Two status lamps show at the top front edge of the robot's white sheet-metal side cover. Each needs a clear lens that can be seen from the front and from above, and that also holds its lamp, which has no other support.

One lens design must suit both notches. Each notch is 5.5 mm wide and cuts through the cover's top and its front wall. From the notch's back end and floor:
- the top's outer face is 14 mm up;
- the front wall is 1.52 mm thick and slants, so its outer face is 11.4 mm forward at one notch and 13.3 mm at the other;
- the lamp is a 3 mm LED pointing up, its axis 5 mm forward. Its body reaches 4.16 mm above the floor, and its 3.8 mm flange stays below.

The cover is wiped with 70 % ethanol at room temperature. We make 300 lenses a year and have no money for a mould.

One solid block carries the light both up and forwards, so a single piece serves both views. It is milled from polycarbonate and polished. Acrylic would be as clear, but repeated wiping with ethanol can craze it.

The block is 5 mm thick in a 5.5 mm notch, which leaves 0.5 mm for glue. It is 15.5 mm high and so stands 1.5 mm above the cover, where it shows from the side as well.

The length of 13 mm lets one lens fit both places. It reaches into the front wall at each notch, standing 1.6 mm proud at one and 0.3 mm short of the outer face at the other. The exposed top front corner is rounded to 1.5 mm.

A 3.1 mm hole, 5 mm deep, comes up from below for the LED. It leaves 0.05 mm all round for glue and 0.8 mm above the lamp, and the flange stops against the underside. The walls beside the hole are 0.95 mm.

The part in OpenSCAD (millimetres):

```openscad
// Lamp lens.

$fn = 96;

eps = 0.01;

lens_w = 5;
lens_l = 13;
lens_h = 15.5;
corner_r = 1.5;

bore_d = 3.1;
bore_depth = 5;
bore_x = 5;

module outline() {
    hull() {
        square([lens_l, lens_h - corner_r]);
        square([lens_l - corner_r, lens_h]);
        translate([lens_l - corner_r, lens_h - corner_r])
            circle(r = corner_r);
    }
}

difference() {
    rotate([90, 0, 0])
        linear_extrude(height = lens_w, center = true)
            outline();

    translate([bore_x, 0, -eps])
        cylinder(d = bore_d, h = bore_depth + eps);
}
```
